A linear motor's coil head is held against a carriage, and this part presses on its free side. It also has to shed heat to the air. Datum: middle of the lower edge of the head's free face, sizes in mm.

- Head: 190 long, 22 high and 16 deep, with clearance holes for M3 at x ±28 and ±70, z 14. The matching threads are in the carriage behind it.
- A fixed wall runs past at 8 from the head's face. Nothing, screw heads included, may reach it.
- A magnet track passes 2 below the head.
- The motor pushes with up to 215 N lengthwise, in both directions.
- Clean room air, about 22 °C.
- Mass counts, because the part moves.
- Make 50 a year.

Four screws must press evenly on a head 190 mm long, so the strip has a solid back 4 mm thick over the whole face. At roughly 1 kN a screw and a friction of 0.15, the clamp holds 600 N against 215 N.

In front of the back stand four fins, 1.5 mm thick and 3 mm deep, with gaps of 4 mm. They about double the face's 4,200 mm² of surface. The whole strip is 7 mm deep, which leaves 1 mm to the wall.

An M3 head is 3 mm high, just the depth of the fins, so it doesn't stand out. To let it and its key in, the two upper fins are cut through at each screw, 6 mm wide. The strip ends level with the head's underside, clear of the track.

Aluminium 6061 conducts well and is light. The gaps are straight and open to the front, so plain milling cuts them; the strip is then anodised.

The part in build123d (millimetres):

```python
"""Y fin strip."""

from build123d import *

FRONT = (0, -1, 0)
CUT = Mode.SUBTRACT


def both(*values):
    return [side * v for v in values for side in (-1, 1)]


def row(count, pitch, middle=0):
    return [middle + (k - (count - 1) / 2) * pitch for k in range(count)]


def grid(*axes):
    xs, ys, zs = (a if isinstance(a, (list, tuple)) else [a] for a in axes)
    return [(x, y, z) for x in xs for y in ys for z in zs]


CLEAR = {3: 3.4, 4: 4.5, 5: 5.5, 6: 6.6, 8: 9, 10: 11, 12: 13.5, 16: 17.5}
COUNTERBORE = {3: 6, 4: 8, 5: 10, 6: 11, 8: 15, 10: 18}
Y_MOTOR = dict(pole=21, poles=26, width=28, height=78, plate=5.5, foot=16, magnet=(19, 5, 52), strip=13, ties=row(7, 84), tie=4,
               coils=6, coil=(26, 6.5, 68), eye=6, head=(190, 16, 22), lift=2, fins=7, m=3, bolts=both(28, 70), wire=0.63, lead_hole=0.9, board=19.2)
BOLT_Z = 14
STRIP_T, STRIP_FINS, STRIP_FIN_T, STRIP_PITCH = 4, 4, 1.5, 5.5


def facing(point, way):
    return Plane(origin=point, z_dir=way).location


def block(x, y, z, mode=Mode.ADD):
    with Locations((sum(x) / 2, sum(y) / 2, sum(z) / 2)):
        Box(abs(x[1] - x[0]), abs(y[1] - y[0]), abs(z[1] - z[0]), mode=mode)


def bosses(points, way, d, length, mode=Mode.ADD):
    with Locations(*[facing(p, way) for p in points]):
        Cylinder(d / 2, length, align=(Align.CENTER, Align.CENTER, Align.MIN), mode=mode)


def holes(points, way, d, depth):
    bosses(points, way, d, depth, CUT)


def cleared(points, way, m, depth, sunk=0):
    """Clearance holes, counterbored by sunk."""
    holes(points, way, CLEAR[m], depth)
    if sunk:
        holes(points, way, COUNTERBORE[m], sunk)


def fin_gaps(motor):
    """Their spans in z; the last is open to the top."""
    return [(k * STRIP_PITCH + STRIP_FIN_T, (k + 1) * STRIP_PITCH if k + 1 < STRIP_FINS else motor["head"][2]) for k in range(STRIP_FINS)]


def screw_notches(motor):
    """Spans in x and z: the two upper fins are cut right through at each screw's head."""
    w = COUNTERBORE[motor["m"]]
    return [(row(2, w, x), (fin_gaps(motor)[1][0], motor["head"][2])) for x in motor["bolts"]]


motor = Y_MOTOR

length, _, h = motor["head"]
with BuildPart() as p:
    block(both(length / 2), (0, motor["fins"]), (0, h))
    for gap in fin_gaps(motor):
        block(both(length / 2), (STRIP_T, motor["fins"]), gap, CUT)
    for x, z in screw_notches(motor):
        block(x, (STRIP_T, motor["fins"]), z, CUT)
    cleared(grid(motor["bolts"], STRIP_T, BOLT_Z), FRONT, motor["m"], STRIP_T)

result = p.part
```
